600 a year. This part joins a motor to a ball screw and takes the screw's 2,080 N thrust both ways. x 0 is the motor's face, z the height above the stage's underside; the axis is at z 38.

- Motor: 60 square, 50 mm pilot, M5 on a 70 circle, body towards -x.
- Coupling: 32 diameter, x 6.5 to 43.5; its clamp screws at x 11.5 and 38.5, and a locknut at x 45 to 54, are tightened from above.
- Bearing pair: 28 outside, x 59 to 75. A retainer, 45 diameter cut to 36 square, clamps it from x 52 to 57 by M4 threads at ±13.
- Screw shoulder: 16 diameter, x 80, with a 17 mm spacer before it.
- Base: seats z 21, y ±31.5 to ±49.5, M5 at x -7 and 14, y ±44.5; 4 mm pins at x 3.5. Between them, floor z 7.
- Buffers: M4 studs at x 12, y ±33, z 53.5, 1.9 kN each.
- Cover: rests at z 70.
- Beyond x 24 a carriage leaves y ±25, up to z 59; the floor there rises to z 10.

Motor and screw must share an axis, so one piece holds both. It is milled from 6061-T6 billet, with the 50 mm pilot and 28 mm bearing seat bored in one clamping.

The motor's face is sunk 13 mm between two cheeks, 65 mm apart. They brace the 12 mm wall that carries motor and buffers. Beyond the wall a nose, 48 mm wide from z 14 to 58, runs under the carriage to x 80.

Inside is a chamber 38 mm square for coupling and retainer, with a window on top for the keys. A 5 mm lip with a 23 mm bore stops the bearings' outer rings and lets the spacer turn. The retainer's screws enter from the nose's front, where a key reaches them.

The feet are 10 mm thick. Their pin holes are reamed together with the base after the screw is aligned, so the position can be found again. A pad on top supports the cover.

The part in build123d (millimetres):

```python
"""Bearing housing. Motor seat, coupling chamber and fixed bearing seat in one piece; its feet stand on the rail seats, and the cover lies on its top.

x runs from the stage's motor end here: the motor's face, the brief's x 0, is at x 113. y and z are the brief's."""

import math
from build123d import *

LENGTH = 740
WIDTH = 140
HEIGHT = 73
PLATE_T = 10
AXIS_Z = 38  # screw and motor axis
PITCH = {3: 0.5, 4: 0.7, 5: 0.8, 6: 1}
CLEAR = {3: 3.4, 4: 4.5, 5: 5.5, 6: 6.6}
CBORE = {4: 7.5, 5: 9.5, 6: 11}
CBORE_DEEP = {4: 4.4, 5: 5.5}
LEAD_IN = 0.5
DOWEL_D = 4
DOWEL_PRESS = 3.98
DOWEL_MOUTH = 4.6
STROKE = 450
OVERTRAVEL = 10
SADDLE_L = 95
BUFFER_H = 20
BUFFER_Y, BUFFER_Z = 33, 53.5
BUFFER_TAP = 7.1
X_MAX = LENGTH - PLATE_T - BUFFER_H - SADDLE_L / 2
X_MIN = X_MAX - STROKE - 2 * OVERTRAVEL
RAIL_Y = 42
RAIL_W = 15
SEAT_Z = 21
BASE_X0 = PLATE_T
LEDGE_Y1 = RAIL_Y + RAIL_W / 2
COVER_T = 3
COVER_SEAT = HEIGHT - COVER_T
SCREW_X = 193
MOTOR_SQ = 60
MOTOR_L = 100
MOTOR_GAP = 3  # from the encoder's cap to the end plate
MOTOR_X = BASE_X0 + MOTOR_GAP + MOTOR_L
MOTOR_PILOT = 50
MOTOR_PCD = 70
MOTOR_TAP = 10.5
FIXED_D = 28
BEARING_B = 8
SPACER_L = 5
PAIR_X1 = SCREW_X - SPACER_L
PAIR_X0 = PAIR_X1 - 2 * BEARING_B
RETAINER_BORE = 23
SPIGOT_H = 2
RETAINER_GAP = 0.7  # outlasts the pair's width tolerance of 0.5, so the spigot always bears on the rings
RETAINER_HOLES = 26
HOUSING_X0, HOUSING_X1 = 100, X_MIN - SADDLE_L / 2 - BUFFER_H
CHEEK_GAP = 65  # the motor's flange is sunk between two cheeks
HOUSING_Y, HOUSING_Z0, HOUSING_Z1 = 40, AXIS_Z - MOTOR_SQ / 2, AXIS_Z + MOTOR_SQ / 2
REST_Y = 30  # the cover lies on this pad
FOOT_T, FOOT_Y, FOOT_X1, FOOT_ROOT_R = 10, 44.5, 135, 8.5
FOOT_SCREW_X = (HOUSING_X0 + 6, FOOT_X1 - 8)
DOWEL_X = sum(FOOT_SCREW_X) / 2
NOSE_W, NOSE_Z0, NOSE_Z1, NOSE_R = 48, 14, 58, 2
CHAMBER, CHAMBER_R = 38, 8.5
CHAMBER_X1 = PAIR_X0 - SPIGOT_H + RETAINER_GAP
PILOT_DEEP = 4
WINDOW_X0, WINDOW_Z = MOTOR_X + 7, 48
SIDES = (-1, 1)  # -1 is the reference side
FOOT_XY = [(x, s * FOOT_Y) for x in FOOT_SCREW_X for s in SIDES]
DOWEL_XY = [(DOWEL_X, s * FOOT_Y) for s in SIDES]
BUFFER_YZ = [(s * BUFFER_Y, BUFFER_Z) for s in SIDES]


def square_yz(half):
    """Four places on a square about the screw's axis."""
    return [(s * half, AXIS_Z + t * half) for t in SIDES for s in SIDES]


MOTOR_YZ = square_yz(MOTOR_PCD / 2 * math.cos(math.radians(45)))
RETAINER_YZ = square_yz(RETAINER_HOLES / 2)
DOWN = (Align.CENTER, Align.CENTER, Align.MAX)
TO_X = (0, 90, 0)
TO_MINUS_X = (0, -90, 0)


def drill_depth(d, deep):
    """Depth of the tap drill's full diameter under a blind thread."""
    return deep + 2 * PITCH[d]


def blind(d, deep):
    """A hole down from each current location."""
    Cylinder(d / 2, deep, align=DOWN, mode=Mode.SUBTRACT)


def tapped(d, deep):
    """A blind metric thread down from each current location, with its tap drill's hole."""
    blind(d, deep)
    blind(d - PITCH[d], drill_depth(d, deep))


def countersunk(d, mouth):
    """A 90 degree lead-in at the mouth of a hole."""
    Cone(d / 2, mouth / 2, (mouth - d) / 2, align=DOWN, mode=Mode.SUBTRACT)


def counterbored(d, through, deep=None):
    """Clearance hole and counterbore for a socket cap screw."""
    blind(CLEAR[d], through)
    blind(CBORE[d], deep or CBORE_DEEP[d])


def on_x_face(x, places, turn):
    """Locations on a face across the stage."""
    return Locations(*[Location((x, y, z), turn) for y, z in places])


def mirrored(half):
    """A whole outline from its half at y > 0."""
    return half + [(-y, z) for y, z in reversed(half)]


def nose_outline():
    with BuildSketch() as outline:
        with Locations((0, NOSE_Z0)):
            RectangleRounded(NOSE_W, NOSE_Z1 - NOSE_Z0, NOSE_R, align=(Align.CENTER, Align.MIN))
    return outline.sketch


half = [(MOTOR_SQ / 2, HOUSING_Z0), (MOTOR_SQ / 2, SEAT_Z), (LEDGE_Y1, SEAT_Z), (LEDGE_Y1, SEAT_Z + FOOT_T),
        (HOUSING_Y, SEAT_Z + FOOT_T), (HOUSING_Y, HOUSING_Z1), (REST_Y, HOUSING_Z1), (REST_Y, COVER_SEAT)]
with BuildPart() as housing:
    with BuildSketch(Plane.YZ.offset(HOUSING_X0)):
        Polygon(*mirrored(half), align=None)
    extrude(amount=FOOT_X1 - HOUSING_X0)
    with BuildSketch(Plane.YZ.offset(HOUSING_X0)):  # the motor's face, between the cheeks
        Rectangle(CHEEK_GAP, HEIGHT, align=(Align.CENTER, Align.MIN))
    extrude(amount=MOTOR_X - HOUSING_X0, mode=Mode.SUBTRACT)
    with BuildSketch(Plane.YZ.offset(HOUSING_X1)):  # above the feet, the buffers' face is set back
        with Locations(*[(s * (NOSE_W + WIDTH) / 2, SEAT_Z + FOOT_T) for s in SIDES]):
            RectangleRounded(WIDTH, HEIGHT, FOOT_ROOT_R, align=(Align.CENTER, Align.MIN))
        with Locations((0, WINDOW_Z)):
            Rectangle(WIDTH, HEIGHT, align=(Align.CENTER, Align.MIN))
    extrude(amount=FOOT_X1 - HOUSING_X1, mode=Mode.SUBTRACT)
    with BuildSketch(Plane.YZ.offset(HOUSING_X1)):  # the nose passes under the saddle, between the blocks
        add(nose_outline())
    extrude(amount=SCREW_X - HOUSING_X1)
    with BuildSketch(Plane.YZ.offset(MOTOR_X)):
        with Locations((0, AXIS_Z)):
            RectangleRounded(CHAMBER, CHAMBER, CHAMBER_R)
    extrude(amount=CHAMBER_X1 - MOTOR_X, mode=Mode.SUBTRACT)
    with BuildSketch(Plane.XY.offset(WINDOW_Z)):  # window for the keys of coupling and locknut
        with Locations((WINDOW_X0, 0)):
            RectangleRounded(CHAMBER_X1 - WINDOW_X0, CHAMBER, CHAMBER_R, align=(Align.MIN, Align.CENTER))
    extrude(amount=COVER_SEAT - WINDOW_Z, mode=Mode.SUBTRACT)
    with on_x_face(MOTOR_X, [(0, AXIS_Z)], TO_MINUS_X):  # H7 pilot of a 60 mm servo flange
        blind(MOTOR_PILOT, PILOT_DEEP)
        countersunk(MOTOR_PILOT, MOTOR_PILOT + 2 * LEAD_IN)
    with on_x_face(CHAMBER_X1, [(0, AXIS_Z)], TO_MINUS_X):  # H7 seat of the 7001 pair
        blind(FIXED_D, PAIR_X1 - CHAMBER_X1)
        countersunk(FIXED_D, FIXED_D + 2 * LEAD_IN)
        blind(RETAINER_BORE, SCREW_X - CHAMBER_X1)
    with on_x_face(MOTOR_X, MOTOR_YZ[:2], TO_MINUS_X):
        tapped(5, MOTOR_TAP)
    with on_x_face(MOTOR_X, MOTOR_YZ[2:], TO_MINUS_X):  # the upper two are tapped through
        blind(5, HOUSING_X1 - MOTOR_X)
    with on_x_face(SCREW_X, RETAINER_YZ, TO_X):
        counterbored(4, SCREW_X - CHAMBER_X1)
    with on_x_face(HOUSING_X1, BUFFER_YZ, TO_X):
        tapped(4, BUFFER_TAP)
    with Locations(*[(x, y, SEAT_Z + FOOT_T) for x, y in FOOT_XY]):
        blind(CLEAR[5], FOOT_T)
    with Locations(*[(x, y, SEAT_Z + FOOT_T) for x, y in DOWEL_XY]):  # reamed together with the base, once the screw runs true
        blind(DOWEL_PRESS, FOOT_T)
        countersunk(DOWEL_D, DOWEL_MOUTH)

result = housing.part
```
